When a camera bracket's clamp bolts are loosened, the bracket must still turn about one fixed point on its slotted post. A small loose locator provides that point.

Depths are from the post's face, which the bracket lies flat against:
- post: a round recess of 8 mm, 2.8 mm deep, cut through the lips of a lengthwise slot; the slot's floor lies 6.2 mm deep and is 5.6 mm wide
- bracket: a blind hole of 4.2 mm, 2.8 mm deep
- side load while aiming: 7.5 N; the bolts carry everything afterwards
- it must not fall out or sink into the slot, and must never hold the bracket off the post
- fresh water; eight a year

The locator is a small stepped plug, printed in nylon powder. It needs no tooling, does not corrode, and cannot scratch the anodised parts around it.

A collar 7.76 mm across fits the post's recess with 0.24 mm of play. Its top is drawn 0.2 mm under the face, so that the bracket seats on the post and not on the plug. Powder printing can stray by 0.3 mm, which would leave the collar 0.1 mm proud, or the plug too tight. So each plug is tried before the bracket goes on: it must turn freely in both holes, and with its foot on the slot's floor a straightedge laid on the post beside the stem must clear the collar. If not, its sides or its foot are rubbed down on emery paper. From the collar a cone narrows to 3.96 mm and stands on the slot's floor, which keeps the plug from sinking.

Outward, a 3.96 mm stem rises 2.5 mm into the bracket's hole and leaves 0.3 mm at its end. A small chamfer helps it in. Once the bracket is on, the plug is shut in between two closed ends and needs no glue.

The side load gives 7.5 / 12.3 = 0.6 MPa of shear in the stem.

CAD program (build123d, mm):

```python
"""Tilt pilot. It stands on the floor of the post's slot; its collar lies between the lips under z = 0, its stem in the mount."""

import math
from build123d import *

SLOT_DEEP = 6.2
TILT_PILOT = 8
PAN_PILOT = 4.2
PILOT_L = 2.5
PILOT_DEEP = 2.8


def rounded_corner(before, corner, after, radius):
    """Where a round of that radius leaves the first leg, its middle, and where it joins the second."""
    u, v = (before - corner).normalized(), (after - corner).normalized()
    half = math.radians(u.get_angle(v)) / 2
    leg = radius / math.tan(half)
    return corner + u * leg, corner + (u + v).normalized() * (radius / math.sin(half) - radius), corner + v * leg


def outline(*points):
    """A face through corners (x, y), or (x, y, radius) where they are rounded."""
    at = [Vector(p[0], p[1]) for p in points]
    turns = [rounded_corner(at[k - 1], at[k], at[(k + 1) % len(at)], p[2]) if len(p) > 2 else (at[k],) for k, p in enumerate(points)]
    edges = []
    for turn, following in zip(turns, turns[1:] + turns[:1]):
        if len(turn) > 1:
            edges.append(Edge.make_three_point_arc(*turn))
        if (following[0] - turn[-1]).length > 1e-6:
            edges.append(Edge.make_line(turn[-1], following[0]))
    face = Face(Wire(edges))
    return face if face.normal_at().Z > 0 else -face


def turned(*profile):
    """A body of revolution about z from corners (radius, z)."""
    with BuildPart() as part:
        with BuildSketch(Plane.XZ):
            add(outline(*profile))
        revolve(axis=Axis.Z)
    return part.part


collar, stem = TILT_PILOT / 2 - 0.12, PAN_PILOT / 2 - 0.12

result = turned((0, -SLOT_DEEP), (stem, -SLOT_DEEP), (collar, -PILOT_DEEP), (collar, -0.2), (stem, -0.2), (stem, PILOT_L - 0.4), (stem - 0.4, PILOT_L), (0, PILOT_L))
```
